- Role: carries a centrifugal blower and its motor controller on two upright posts of a robot.
- Datum: the fan's axis, seen from the front; x to the right, z up.
- Posts: 20 mm square, centred at x = -94 and x = 70, with M5 threads at z = -155, -40 and 40. They stand on feet whose tops are at z = -209, and end at z = 100. The lower two screws at x = 70 also hold a battery bracket flat against the rear.
- Blower: on three rubber mounts with M5 threads, at (51, 36), (-51, 36) and (-31, -54). It weighs about 3 kg, centred some 90 mm behind the plate, and is shaken at 3 g.
- Its motor is 56 mm across. It ends 2 mm behind the plate and draws its cooling air from there.
- Controller, on the rear: M4 threads at x = -77 and -27, z = -172 and -108.
- Outdoors; 20 a year.

The blower pulls on its mounts with 3 x 9.81 x 3 x 0.09 = 8 N m. The mounts are 90 mm apart in height, so the upper two share about 90 N. That is little, and a flat sheet will do.

I use 3 mm 6061-T6, laser-cut, tumbled and powder-coated. It spans the full 184 mm over both posts and is screwed to each in three places, which also keeps the posts from racking sideways.

The motor's tail is only 2 mm behind the sheet, so a closed plate would choke its fan. A 72 mm window on the fan's axis leaves 8 mm all round the motor for air.

The plate starts 2 mm above the feet, so it never carries the frame's weight on its edge. All holes are plain clearance holes, as mounts, controller and posts have the threads. At the lower right there is a notch, open at the bottom, beside a 20 mm strip along the post.

The model, in build123d:

```python
"""Blower plate, seen from the front: X is to the right, Y is up (the brief's z), and the rear face lies on Z = 0.

The fan's axis, the brief's datum, is at X = 12, Y = 700.
"""

from build123d import *

T30 = 3.04
T79 = 7.94
CLEAR = {3: 3.4, 4: 4.5, 5: 5.5, 6: 6.6, 8: 9, 10: 11}  # clearance holes
SIDES = (-1, 1)
COVER_Z = 483
UPRIGHT_X = 82
UPRIGHT = 20
FOOT_TOP = COVER_Z + T79
PLATE_SCREW_ZS = (545, 660, 740)
FAN = (12, 150, 700)  # the middle of the volute
MOTOR_WINDOW = 72
MOUNTS = ((51, 36), (-51, 36), (-31, -54))
FAN_DRIVER, FAN_DRIVER_HOLES = (-40, 560), (50, 64)


def corners_of(width, height, centre=(0, 0)):
    return [(centre[0] + s * width / 2, centre[1] + t * height / 2) for s in SIDES for t in SIDES]


def outline(corners):
    """A sketch through corners (x, y) or (x, y, radius)."""
    with BuildSketch() as sketch:
        Polygon(*[c[:2] for c in corners], align=None)
        for x, y, *radius in corners:
            if radius:
                fillet(sketch.vertices().sort_by_distance((x, y, 0))[0], radius[0])
    return sketch.sketch


def holes(d, places):
    """Round holes in the sketch."""
    with Locations(*places):
        Circle(d / 2, mode=Mode.SUBTRACT)


MOUNT_PLACES = [(FAN[0] + x, FAN[2] + z) for x, z in MOUNTS]
PLATE_SCREWS = [(s * UPRIGHT_X, z) for s in SIDES for z in PLATE_SCREW_ZS]
FAN_DRIVER_SCREWS = corners_of(*FAN_DRIVER_HOLES, FAN_DRIVER)

edge, low = UPRIGHT_X + UPRIGHT / 2, FOOT_TOP + 2
with BuildPart() as plate:
    with BuildSketch():
        add(outline([(-edge, low, 2), (13, low, 2), (13, 628, 10), (36, 642, 8), (48, 600, 40), (UPRIGHT_X - 10, 572, 20), (UPRIGHT_X - 10, low, 2), (edge, low, 2), (edge, 790, 10),
              (-edge, 790, 10)]))
        holes(CLEAR[5], PLATE_SCREWS + MOUNT_PLACES)
        holes(CLEAR[4], FAN_DRIVER_SCREWS)
        holes(MOTOR_WINDOW, [(FAN[0], FAN[2])])  # the motor's fan draws through it
    extrude(amount=T30)

result = plate.part
```
